The cradle holds an action camera on the tilt motor of a drone's gimbal. The tilt axis is y, x points to the camera's back, z is up; in mm.

- Camera: 61 × 35 × 18, up to 50 g, centred at (0, -7.5, 0). A 1/4-20 thread lies in the middle of its base. Lens and rear socket stay free.
- Motor: its output face is at y = 17 and looks toward the camera. It has a 10 mm pilot 0.8 high, four M2 threads on a 12 square and a 7 mm hollow shaft.
- Two leads, 1.2 thick, leave the shaft: one for the camera's back, one for a sensor below.
- The sensor, a 14 × 14 board, must sit square to the camera.
- On landing, the ground is 45 below the axis; the camera then weighs 4.5 N.
- 150 a year.

Only 7 mm separates the camera from the motor, and screws and leads must share it. A 24 mm boss, 6.8 mm deep, fills the gap. The M2 heads lie in counterbores 2.8 mm deep in its camera side, above a 4 mm floor. On the motor side, two open grooves of 3.2 mm lead the wires out of the shaft, one aft and one down.

The camera stands on a 2.5 mm floor, held by its own 1/4-20 screw through a 6.7 mm hole. Four lips, 5 mm high, stop it from turning, with 0.2 mm of play a side. The floor is 58 mm long, so both camera ends stay free, and a window in it saves weight.

A recess 14.4 mm square and 0.5 mm deep squares the sensor to the camera from below.

Grooves, counterbores and lips face several ways, which would take many milling set-ups. Printing in PA12 makes them at once, without a mould, and 4.5 N is a light load for it.

The model, in build123d:

```python
"""Camera cradle. About the tilt axis, y."""

from build123d import *

M2_CLEAR = 2.3
FOOTED = (Align.CENTER, Align.CENTER, Align.MIN)
HUNG = (Align.CENTER, Align.CENTER, Align.MAX)
GM_D = 25
GM_H = 15
GM_BORE = 7
GM_SQUARE = 12
GM_PILOT_D = 10
GM_PILOT_SEAT = (10.1, 1)
GM_HOLES = [(a * GM_SQUARE / 2, b * GM_SQUARE / 2) for a in (-1, 1) for b in (-1, 1)]
LINK_T = 4
TILT_FACE = 32
CAMERA_SIZE, CAMERA_Y, CRADLE_T = (61, 35, 18), -7.5, 2.5
SENSOR_X, SENSOR_SIZE, SENSOR_SEAT = 17, (14, 14, 1), 0.5
LEAD_GROOVE = 3.2

length, width, height = CAMERA_SIZE
near, far, floor = CAMERA_Y + width / 2 + 0.2, CAMERA_Y - width / 2 - 0.2, -height / 2
face = TILT_FACE - GM_H
with BuildPart() as cradle:
    with BuildSketch(Plane.XY.offset(floor)):
        with Locations((0, CAMERA_Y)):
            RectangleRounded(length - 3, near - far + 2 * CRADLE_T, 1)
            with Locations((-SENSOR_X, 0)):
                RectangleRounded(16, 24, 4, mode=Mode.SUBTRACT)
            Circle(3.35, mode=Mode.SUBTRACT)  # for the 1/4-20 camera screw
    extrude(amount=-CRADLE_T)
    with BuildSketch(Plane.XY.offset(floor)):  # lips
        with Locations(*[(x, y) for x in (-19, 19) for y in (far - CRADLE_T / 2, near + CRADLE_T / 2)]):
            Rectangle(18, CRADLE_T)
    extrude(amount=5)
    chamfer(cradle.edges().group_by(Axis.Z)[-1], 0.7)
    with BuildSketch(Plane.XZ.offset(-near)):
        Circle(height / 2 + CRADLE_T + 0.5)
    extrude(amount=near - face)
    with Locations(Pos(0, face, 0) * Rot(-90, 0, 0)):
        Cylinder(GM_PILOT_D / 2 + 0.15, GM_PILOT_SEAT[1], align=HUNG, mode=Mode.SUBTRACT)
        Cylinder(GM_BORE / 2, LEAD_GROOVE, align=HUNG, mode=Mode.SUBTRACT)
        with PolarLocations(GM_D / 4, 2, angular_range=180):  # open grooves for the camera's and the sensor's lead
            Box(GM_D / 2, LEAD_GROOVE, LEAD_GROOVE, align=HUNG, mode=Mode.SUBTRACT)
        with Locations(*[(x, y, -LINK_T) for x, y in GM_HOLES]):
            Cylinder(M2_CLEAR / 2 + 0.05, LINK_T, align=FOOTED, mode=Mode.SUBTRACT)
            Cylinder(2.2, face - near - LINK_T, align=HUNG, mode=Mode.SUBTRACT)
    with Locations((SENSOR_X, CAMERA_Y, floor - CRADLE_T)):  # squares the inertial sensor to the camera
        Box(SENSOR_SIZE[0] + 0.4, SENSOR_SIZE[1] + 0.4, SENSOR_SEAT, align=FOOTED, mode=Mode.SUBTRACT)

result = cradle.part
```
